Under a robot's moving platform, this part houses a strain wave gear and the tool spindle's bearings.

Datum: platform underside and tool axis; depths run downward.

- Platform: M4 threads at radius 33, 120° apart; 55 mm recess, 2.15 mm deep, for a 51 × 1.5 O-ring squeezed to 1.15 mm.
- Gear ring: 50 mm, lower face at depth 1.5, six M3 screws on 44 mm. It also centres this part on the platform.
- Gear cup: 35.4 mm, down to depth 20. Ring nut below it: 36 mm, down to 24.5.
- Bearings: 37 mm outside, at depths 24.5 to 31.5 and 34.5 to 41.5; touch outer rings outside 34 mm only.
- Lip seal: 37 mm, depths 42 to 46.
- Turning tool flange from depth 48.
- Loads at the tool: 100 N and 9 N m.
- Grease stays in, splashes out. Rods pass close by; low mass counts.
- 150 a year.

All the working surfaces share one axis, so I turn this part from 6061 and mill only the lugs and holes. Gear seat, cup room and upper bearing seat are bored in one chucking, since gear and spindle must run true to each other.

The cup room is 38 mm, which gives the ring nut 1 mm all round. Outside, the body is 44 mm, so the wall is 3 mm. At its foot it tapers to 40.5 mm round the seal. A shoulder 3 mm wide with a 34 mm bore stands between the bearings and touches only their outer rings.

The top flange is 8 mm thick and 60 mm across. Three small lugs reach out to the platform's screws, which saves a full flange of 75 mm.

A rim 1 mm high presses the O-ring. At 54.8 mm it stands free in the 55 mm recess, because the gear ring in its 50 mm seat already does the centring.

The part in FreeCAD (millimetres):

```python
"""Nose. Z points up along the tool axis from the platform's mid-plane, so the platform's underside, the datum, is at z = -7."""

import math
import FreeCAD as App
import Part
from FreeCAD import Vector

PITCH = {3: 0.5, 4: 0.7, 5: 0.8, 6: 1, 8: 1.25, 12: 1.75}
TAP_DRILL = {3: 2.5, 4: 3.3, 5: 4.2, 6: 5, 8: 6.8, 12: 10.2}
CLEAR = {3: 3.4, 4: 4.5, 5: 5.5, 6: 6.6, 8: 9}
POINT = math.tan(math.radians(20)) / 2  # length of a 140 degree drill point, in diameters
LEAD_IN, SHORT_LEAD_IN = 0.5, 0.3
PLATFORM_T = 14
SPLINE_D = 50
SPLINE_PCD = 44
SPLINE_Z = -8.5
FLEX_ROOM = 38
NOSE_FLANGE_D, NOSE_D, NOSE_END_D, NOSE_CONE_D = 60, 44, 40.5, 56
NOSE_Z = (-15, -23, -48, -53.5)  # under the flange, end of the cone, start of the taper, end
NOSE_SCREW_R, NOSE_LUG_R, NOSE_LUG_FILLET = 33, 4.5, 3.5
NOSE_RIM = (54.8, 1)
BEARING = (25, 37, 7)
BEARING_Z = -48.5
BEARING_GAP = 3
SHOULDER_D = (28.4, 34)


def sin(angle):
    return math.sin(math.radians(angle))


def cos(angle):
    return math.cos(math.radians(angle))


def turned(angle, x, y=0):
    return (x * cos(angle) - y * sin(angle), x * sin(angle) + y * cos(angle))


def ring_of(count, diameter, start=0):
    return [turned(start + 360 * k / count, diameter / 2) for k in range(count)]


NOSE_TOP = NOSE_RIM[1] - PLATFORM_T / 2
SPACER_Z = BEARING_Z + BEARING[2]
RETAINER_Z = SPACER_Z + BEARING_GAP + BEARING[2]


def lathe(*points):
    """Half section in (radius, z), revolved about Z."""
    corners = [Vector(r, 0, z) for r, z in points]
    section = Part.Face(Part.makePolygon(corners + corners[:1]))
    return section.revolve(Vector(0, 0, 0), Vector(0, 0, 1), 360)


def tapped(d, depth):
    """Blind tapped hole along -Z, drilled two pitches deeper."""
    core, floor = TAP_DRILL[d], depth + 2 * PITCH[d]
    return lathe((0, 0), (d / 2, 0), (d / 2, -depth), (core / 2, -depth), (core / 2, -floor), (0, -floor - POINT * core))


def bored(d, depth, lead=LEAD_IN):
    """Flat-bottomed seat along -Z, with its lead-in."""
    return lathe((0, 0), (d / 2 + lead, 0), (d / 2, -lead), (d / 2, -depth), (0, -depth))


NOSE_SCREWS = ring_of(3, 2 * NOSE_SCREW_R)
SPLINE_SCREWS = ring_of(6, SPLINE_PCD)


def nose_outline(z):
    """Flange disc with three lugs, the corners between them filleted."""
    disc_r = NOSE_FLANGE_D / 2
    reach, span = disc_r + NOSE_LUG_FILLET, NOSE_LUG_R + NOSE_LUG_FILLET
    # direction of the fillet's centre, seen from the disc's centre and from the lug's
    a = math.degrees(math.acos((reach**2 + NOSE_SCREW_R**2 - span**2) / (2 * reach * NOSE_SCREW_R)))
    b = math.degrees(math.atan2(reach * sin(a), reach * cos(a) - NOSE_SCREW_R))
    middle = (a + b) / 2
    on_disc = (disc_r * cos(a), disc_r * sin(a))
    on_fillet = (reach * cos(a) - NOSE_LUG_FILLET * cos(middle), reach * sin(a) - NOSE_LUG_FILLET * sin(middle))
    on_lug = (NOSE_SCREW_R + NOSE_LUG_R * cos(b), NOSE_LUG_R * sin(b))

    edges = []
    for angle in (0, 120, 240):
        points = [
            (on_disc[0], -on_disc[1]),
            (on_fillet[0], -on_fillet[1]),
            (on_lug[0], -on_lug[1]),
            (NOSE_SCREW_R + NOSE_LUG_R, 0),
            on_lug,
            on_fillet,
            on_disc,
            turned(60, disc_r),
            turned(120, on_disc[0], -on_disc[1]),
        ]
        p = [Vector(*turned(angle, x, y), z) for x, y in points]
        edges += [Part.Arc(p[i], p[i + 1], p[i + 2]).toShape() for i in (0, 2, 4, 6)]
    return Part.Face(Part.Wire(edges))


face, (flange, cone, taper, end) = -PLATFORM_T / 2, NOSE_Z
rim = NOSE_RIM[0] / 2
nose = nose_outline(flange).extrude(Vector(0, 0, face - flange))
nose = nose.fuse(lathe((0, NOSE_TOP), (rim - SHORT_LEAD_IN, NOSE_TOP), (rim, NOSE_TOP - SHORT_LEAD_IN), (rim, face), (0, face)))
nose = nose.fuse(lathe((0, flange), (NOSE_CONE_D / 2, flange), (NOSE_D / 2, cone), (NOSE_D / 2, taper), (NOSE_END_D / 2, end), (0, end)))
nose = nose.removeSplitter()

nose = nose.cut(Part.makeCylinder(SHOULDER_D[1] / 2, NOSE_TOP - end + 2, Vector(0, 0, end - 1)))
nose = nose.cut(bored(SPLINE_D, NOSE_TOP - SPLINE_Z, SHORT_LEAD_IN).translated(Vector(0, 0, NOSE_TOP)))  # H6
for d, start, floor in ((FLEX_ROOM, SPLINE_Z, RETAINER_Z + 1), (BEARING[1], RETAINER_Z + 1, SPACER_Z + BEARING_GAP)):
    nose = nose.cut(bored(d, start - floor).translated(Vector(0, 0, start)))  # the bearing's seat is H7
lower_seat = bored(BEARING[1], SPACER_Z - end)
lower_seat.Placement = App.Placement(Vector(0, 0, end), App.Rotation(Vector(1, 0, 0), 180))
nose = nose.cut(lower_seat)  # H7, for the lower bearing and the seal
for x, y in NOSE_SCREWS:
    nose = nose.cut(Part.makeCylinder(CLEAR[4] / 2, face - flange + 2, Vector(x, y, flange - 1)))
for x, y in SPLINE_SCREWS:
    nose = nose.cut(tapped(3, 7).translated(Vector(x, y, SPLINE_Z)))

result = nose.removeSplitter()
Part.show(result)
```
